The top cover of a lift-out heating module forms a deck that gets spills and ethanol. Origin mid-width on the bench; y rearward, z up, mm.

- Plate below: 316 wide, top z 192, 2.9 mm tapping screws from below at (±52, 0), (±52, 186), and at (±153.5, 52), (±153.5, 178) for finger pockets.
- On it lies 4 mm foam, to be pressed to 2.5 round each opening.
- Openings at x -104, 0, 104: pans 76 x 164 at y 97; hinge posts 33 x 40 at y 227.
- M4 x 25 thumb screws at (±135, -55), (±52, 231), threading below the plate; 8 mm washers, pushed on from below, keep them in the cover.
- Latch standoffs, 4.2 across, end at z 205: x ±52, ±152, y 75 and 119.
- Case below: seam z 186, 330 wide, walls 3 thick, rear y 281. Front frame: seam y -97, crown z 246.
- Finger recesses: y 59 to 171, to z 191.
- It is lowered into place by hand. V-0. 2,500 a year.

The latch standoffs put the deck at z 205. Round it I raise a rim to z 254, which keeps a spill from running down the case. Deck and rim are one injection moulding in PC-ABS V0 with walls of about 3 mm, so no joint can leak between them.

Each pan and post has a 0.6 mm gap. Liquid that enters it must stop at the foam, so a thin rib runs down round every opening and ends 2.5 mm above the plate. The ribs are about 1.6 mm thick at the foot and 1.9 at the deck, for draft.

The thumb screws pass through bosses that stand 3 mm above the deck, out of shallow puddles. Other bosses reach the plate and take the tapping screws.

Three tapered noses on each side reach below the seam. They lead the module into the case and then back the case's walls. The deck meets the rim with a radius of only 0.8, which keeps the sink mark outside shallow. It can't prevent one: the deck is 3 mm thick and the wall there 3 to 3.8, while a rib behind a wall that shows should stay near 60% of it. The outside therefore needs a moulded texture, to hide a faint line at the deck's height. It must be a fine one, no rougher than VDI 3400 number 21: the sides and rear have only 1° of draft, and a deeper texture would scuff as the part leaves the mould.

The part in CadQuery (millimetres):

```python
"""Module shell."""

from math import radians, tan
import cadquery as cq

WALL, SEAM = 3, 0.6
ROOT = 0.8
HALF = 165
SEAM_Z = 186
SHOULDER_Z = 216
RIM_Z = 254
DECK_Z = 205
REAR = 281
SHOULDER_Y = -97
RIM_Y = -73
REAR_CORNER = 20
GRIP_Y = 115
GRIP_L = 112
GRIP_UP = 5
GRIP_EAR = (153.5, GRIP_L / 2 + 7)
GRIP_SCREWS = [(s * GRIP_EAR[0], GRIP_Y + e * GRIP_EAR[1]) for s in (-1, 1) for e in (-1, 1)]
NOSES = (-45, 15, 230)
PLATE_T = 3.04
CHASSIS_HALF = 156
SINK_Z = 189
PLATE_Z = SINK_Z + PLATE_T
PLATE_HALF = CHASSIS_HALF + 2
MODULE_GUIDES = [(-52, 231), (52, 231)]
DECK_NUTS = [(-135, -55), (135, -55)]
THUMB_Z = DECK_Z + 3
THUMB_BOSS = 12.5
DECK_SCREWS = DECK_NUTS + MODULE_GUIDES
BAY, BLOCK_Y = 104, 97
BAYS = (-BAY, 0, BAY)
PAN = (76, 164)
SEAL_Z = PLATE_Z + 2.5
STRIP_SCREWS = [(x, BLOCK_Y + y) for x in (-1.5 * BAY + 4, -BAY / 2, BAY / 2, 1.5 * BAY - 4) for y in (-22, 22)]
SHELL_SCREWS = [(x, y) for y in (0, 186) for x in (-BAY / 2, BAY / 2)]
HINGE = (120, 10)
POST_HALF = 16.5
POST_R = 10
HEEL_BACK = 30


def slope(degrees):
    return tan(radians(degrees))


def outline(half, y0, y1, r0, r1, inset=0):
    """A round-cornered outline from y0 to y1."""
    half, y0, y1 = half - inset, y0 + inset, y1 - inset
    r0, r1 = r0 - inset, r1 - inset
    return (
        cq.Workplane("XY")
        .moveTo(-half + r0, y0)
        .lineTo(half - r0, y0)
        .tangentArcPoint((r0, r0))
        .lineTo(half, y1 - r1)
        .tangentArcPoint((-r1, r1))
        .lineTo(-half + r1, y1)
        .tangentArcPoint((-r1, -r1))
        .lineTo(-half, y0 + r0)
        .tangentArcPoint((r0, -r0))
        .close()
        .val()
    )


def oblong(size, r, inset=0):
    return outline(size[0] / 2, -size[1] / 2, size[1] / 2, r, r, inset=inset)


def lofted(*levels):
    """A solid through (z, outline) levels, straight from one to the next."""
    wires = [wire.moved(cq.Location((0, 0, z))) for z, wire in levels]
    return cq.Workplane(obj=cq.Solid.makeLoft(wires, True))


def across(points, x0, x1):
    """A side profile of (y, z) or (y, z, corner radius), drawn from x0 to x1."""
    prism = cq.Workplane("YZ", origin=(x0, 0, 0)).polyline([p[:2] for p in points]).close().extrude(x1 - x0)
    for y, z, r in (p for p in points if len(p) > 2):
        prism = prism.edges(cq.selectors.NearestToPointSelector(((x0 + x1) / 2, y, z))).fillet(r)
    return prism


def pegs(places, z0, z1, d, draft):
    """Bosses or holes of diameter d at z0, which widen by their draft toward z1."""
    h = abs(z1 - z0)
    peg = cq.Solid.makeCone(d / 2, d / 2 + h * slope(draft), h, cq.Vector(0, 0, 0), cq.Vector(0, 0, z1 - z0))
    return cq.Workplane("XY", origin=(0, 0, z0)).pushPoints(places).eachpoint(peg)


CASE_SEAM = [(SHOULDER_Y + 8, SHOULDER_Z), (-68, SEAM_Z, 14), (300, SEAM_Z)]


def grip_recess(z, depth):
    ends = [(GRIP_Y + s * (GRIP_L / 2 + 2), z) for s in (-1, 1)]
    return across([ends[0], *[(GRIP_Y + s * GRIP_L / 2, SEAM_Z + depth, 3.5) for s in (-1, 1)], ends[1]], -200, 200)


def shell_body(inset=0):
    """The rim's box, and in front of it the end of the shoulder."""
    low, nose = SEAM_Z + SEAM - inset, SHOULDER_Y + SEAM - inset

    def half(z):
        return HALF - (z - SEAM_Z) * slope(1)

    box = lofted(*[
        (z, outline(half(z), RIM_Y - (RIM_Z - z) * slope(20), REAR - (z - SEAM_Z) * slope(1), 16, REAR_CORNER, inset=inset))
        for z in (low, RIM_Z - inset)
    ])
    crown, side = 246.3 - inset, half(low) - 0.3 - inset
    shoulder = (
        cq.Sketch()
        .segment((-side + 1, crown - 5.5), (-side, low))
        .segment((-side, low), (side, low))
        .segment((side, low), (side - 1, crown - 5.5))
        .arc((side - 1, crown - 5.5), (0.0, crown), (-side + 1, crown - 5.5))
        .assemble()
        .vertices(">Y")
        .fillet(22 - inset)
        .reset()
    )
    return box.union(cq.Workplane("XZ", origin=(0, nose, 0)).placeSketch(shoulder).extrude(-45))


def shell_well(inset=0):
    return lofted(*[
        (z, outline(
            HALF - 4.1 + (z - DECK_Z) * slope(0.5),
            RIM_Y + 7 - (z - DECK_Z) * slope(0.5),
            REAR - 4.1 + (z - DECK_Z) * slope(0.5),
            12, REAR_CORNER - 3, inset=inset,
        ))
        for z in (DECK_Z + inset, RIM_Z + 1)
    ])


def under_shell():
    return across([(-130, 150), (-130, SHOULDER_Z), *CASE_SEAM, (300, 150)], -200, 200).translate((0, SEAM, SEAM))


openings = [(0, PAN, 4), (HINGE[0] + (HEEL_BACK - POST_R) / 2, (2 * POST_HALF, POST_R + HEEL_BACK), 0.2)]  # for pans and hinge posts
room = shell_body(WALL).cut(shell_well(-WALL))
room = room.edges().filter(lambda e: abs(e.Center().z - DECK_Z + WALL) < 0.01 and e.Center().y > 0).fillet(ROOT)  # under the deck
room = room.edges(">Z").filter(lambda e: e.Length() > 100).fillet(0.6)  # inside the rim's front

shell = shell_body()
shell = shell.edges(cq.selectors.NearestToPointSelector((0, RIM_Y - 3, RIM_Z - 8))).fillet(WALL / 2)  # the shoulder runs up into the rim
shell = shell.cut(room).cut(shell_well().edges("<Z").fillet(ROOT))
shell = shell.cut(under_shell()).cut(grip_recess(SEAM_Z, GRIP_UP))

nose = lofted(*[
    (z, oblong((reach, t), 0.2).moved(cq.Location((PLATE_HALF + back + reach / 2, 0, 0))))
    for z, back, reach, t in ((SEAM_Z - 11, 0.8, 0.8, 1.4), (SEAM_Z - 4, 0.7, 2.9, 1.55), (DECK_Z - 2, 0.4, 3.5, 1.95))
])
web = lofted(*[
    (z, oblong((3, t), 0.2).moved(cq.Location((HALF - WALL, 0, 0))))
    for z, t in ((SEAM_Z + 1, 1.3), (DECK_Z - 2, 1.6))
])
guide = nose.union(web)
for y in NOSES:  # they lead it into the case and back the case's walls
    shell = shell.union(guide.translate((0, y, 0))).union(guide.mirror("YZ").translate((0, y, 0)))

shell = (
    shell
    .union(pegs(STRIP_SCREWS, SEAL_Z, DECK_Z - 2, 9, 1))
    .union(pegs(SHELL_SCREWS + GRIP_SCREWS, PLATE_Z, DECK_Z - 2, 7, 1))
    .union(pegs(DECK_SCREWS, PLATE_Z, DECK_Z - 2, THUMB_BOSS, 1))
    .union(pegs(DECK_SCREWS, THUMB_Z, DECK_Z - 1, THUMB_BOSS, 2))
    .cut(pegs(STRIP_SCREWS, DECK_Z, SEAL_Z, 5.2, 0.5))
    .cut(pegs(SHELL_SCREWS + GRIP_SCREWS, DECK_Z - WALL - 0.1, PLATE_Z, 2.3, 0.5))
    .cut(pegs(DECK_SCREWS, THUMB_Z, PLATE_Z, 5, 0.5))
    .cut(pegs(DECK_SCREWS, DECK_Z, PLATE_Z, 8.4, 0.5))
)

for y, size, r in openings:
    rib = lofted((SEAL_Z, oblong(size, r, -SEAM - 1.7)), (DECK_Z - 2, oblong(size, r, -SEAM - 1.85)))
    opening = lofted(
        (SEAL_Z, oblong(size, r, -SEAM - 0.15)),
        (DECK_Z - WALL, oblong(size, r, -SEAM)),
        (DECK_Z, oblong(size, r, -SEAM)),
    )
    for x in BAYS:
        at = (x, BLOCK_Y + y, 0)
        shell = shell.union(rib.translate(at)).cut(opening.translate(at))

result = shell
```
